Between a robot's gearbox and its track sprocket, the output shaft needs a bearing near the sprocket. Distances count outward from the inner face of a 4 mm frame plate. The gearbox face stands at −17.5 mm, with a 60 mm spigot 2.5 mm high and four M6 threads, 14 mm deep, on a 75 mm circle; its 30 mm hollow shaft reaches −14. The frame has a 58.5 mm hole and four matching 6.6 mm holes. A sealed 6204 bearing (47 mm outside, 14 wide) sits from 15 to 29 mm, and the shaft behind it is 26 mm thick. The turning sprocket hub is 28.5 mm thick from 29 mm on and widens to 76 at 39 mm. Each housing passes 56 N m of reaction torque to the frame and takes 3 kN at the bearing in a hard bump, in mud. Two hundred a year.

One turned piece can centre the gearbox, space it from the frame and hold the bearing, so their alignment comes from the lathe. 6061-T6 is light and easy to turn; it is anodised with the fits masked.

The 88 mm flange fills the 17.5 mm between gearbox and frame. Four M6 screws go through frame and flange into the gearbox, so one set clamps all three. A recess 60 H7 and 4 mm deep takes the spigot.

A 58 mm boss passes through the frame and ends at 33 mm, 6 mm short of the hub's wide part. Its wall is 5.5 mm round the bearing and 4.25 at the circlip groove. The outer ring is held between that circlip and a 4 mm shoulder. The 39 mm bore behind it clears the hollow shaft and the thick part of the output shaft.

The model, in OpenSCAD:

```openscad
// Bearing housing. z points outward from the middle of the track; the frame plate's inner face is at z = -62.

$fn = 192;
eps = 0.01;

HULL_X = 202;  // from the robot's middle to the outside of its hull
HULL_T = 2;
FRAME_T = 4;  // the frame plate
FRAME_GAP = 3;  // its gap to the hull
FRAME_X = HULL_X - HULL_T - FRAME_GAP - FRAME_T;  // inner face of the frame plate, from the robot's middle
TRACK_X = 255;
FRAME = FRAME_X - TRACK_X;
LEAD_IN = 0.5;
B6204 = [20, 47, 14];  // bore, outer diameter, width
SHOULDER = 4;  // behind the bearing's outer ring
CLEAR_M6 = 6.6;
REDUCER_X = 140;
REDUCER_FACE = 35.5;
REGISTER_D = 60;
REDUCER_PCD = 75;
HOUSING_BACK = REDUCER_X + REDUCER_FACE - TRACK_X;
HOUSING_FLANGE = 88;
HOUSING_BOSS = 58;
HOUSING_END = -29;
REGISTER_DEPTH = 4;
BEARING_FRONT = -33;
BEARING_BACK = BEARING_FRONT - B6204[2];
CLIP_GROOVE = 49.5;
CLIP_SLOT = 1.85;

seat = B6204[1];
bore = B6204[1] - 2 * SHOULDER;
register = HOUSING_BACK + REGISTER_DEPTH;

// Round piece from the (diameter, z) corners of its half section.
module turned(corners) {
    rotate_extrude()
        polygon([for (c = corners) [c[0] / 2, c[1]]]);
}

module ring_of(pcd, count, start = 0) {
    for (k = [0 : count - 1])
        rotate([0, 0, start + 360 * k / count])
            translate([pcd / 2, 0, 0])
                children();
}

difference() {
    turned([
        // reducer face and flange
        [REGISTER_D, HOUSING_BACK + LEAD_IN],
        [REGISTER_D + 2 * LEAD_IN, HOUSING_BACK],
        [HOUSING_FLANGE - 2 * LEAD_IN, HOUSING_BACK],
        [HOUSING_FLANGE, HOUSING_BACK + LEAD_IN],
        [HOUSING_FLANGE, FRAME - LEAD_IN],
        [HOUSING_FLANGE - 2 * LEAD_IN, FRAME],
        // boss
        [HOUSING_BOSS, FRAME],
        [HOUSING_BOSS, HOUSING_END - LEAD_IN],
        [HOUSING_BOSS - 2 * LEAD_IN, HOUSING_END],
        // bearing seat with its clip groove
        [seat + 2 * LEAD_IN, HOUSING_END],
        [seat, HOUSING_END - LEAD_IN],
        [seat, BEARING_FRONT + CLIP_SLOT],
        [CLIP_GROOVE, BEARING_FRONT + CLIP_SLOT],
        [CLIP_GROOVE, BEARING_FRONT],
        [seat, BEARING_FRONT],
        [seat, BEARING_BACK],
        // shoulder and register
        [bore, BEARING_BACK],
        [bore, register],
        [REGISTER_D, register]
    ]);

    ring_of(REDUCER_PCD, 4, 45)
        translate([0, 0, HOUSING_BACK - eps])
            cylinder(d = CLEAR_M6, h = FRAME - HOUSING_BACK + 2 * eps);
}
```
